- Root plate of a small two-pronged steel fork, a spare that is kept loose on the deck of a tray former.
- Datum: the deck, and the fork's centre line. The plate stands upright on the deck and keeps the fork level.
- Two prongs of 22.2 mm square steel bar end at its front. Their axes meet it 14 mm to each side and 22.2 mm above the deck, and splay outward by 28° each.
- An M6 cap screw passes through it from the front, above the prongs, and stands out behind. A hex key must reach its head.
- It carries only the fork's own weight, under 2 kg.
- Indoors; handled now and then.
- 25 a year.

The prongs' splayed ends cover 26.6 mm to each side of the centre line. A plate 68 mm wide leaves 7 mm beyond them for the weld, and its straight lower edge gives the fork a steady foot on the deck.

It is 9.53 mm S235. That welds readily to the steel bars, stays flat beside such heavy sections, and holds an M6 thread more than nine turns long, so no nut is needed.

The thread is on the centre line, 41 mm up. The prongs end at 33.3 mm, so the screw's 10 mm head clears them by 2.7 mm and the key goes straight in. The plate is 50 mm high, with its upper corners rounded to 8 mm for the hand.

Outline and hole are laser cut; then the hole is tapped, and paint follows welding.

The part in OpenSCAD (millimetres):

```openscad
// Fork pad.

$fn = 96;

eps = 0.01;
thick = 9.53;
width = 68;
height = 50;
corner_r = 8;
fork_screw_d = 6;
fork_screw_z = 41;

module outline() {
    hull() {
        translate([-width / 2, 0])
            square([width, height - corner_r]);
        for (side = [-1, 1])
            translate([side * (width / 2 - corner_r), height - corner_r])
                circle(r = corner_r);
    }
}

module pad() {
    rotate([90, 0, 90])
        difference() {
            linear_extrude(height = thick, center = true)
                outline();
            translate([0, fork_screw_z, 0])
                cylinder(d = fork_screw_d, h = thick + 2 * eps, center = true);
        }
}

pad();
```
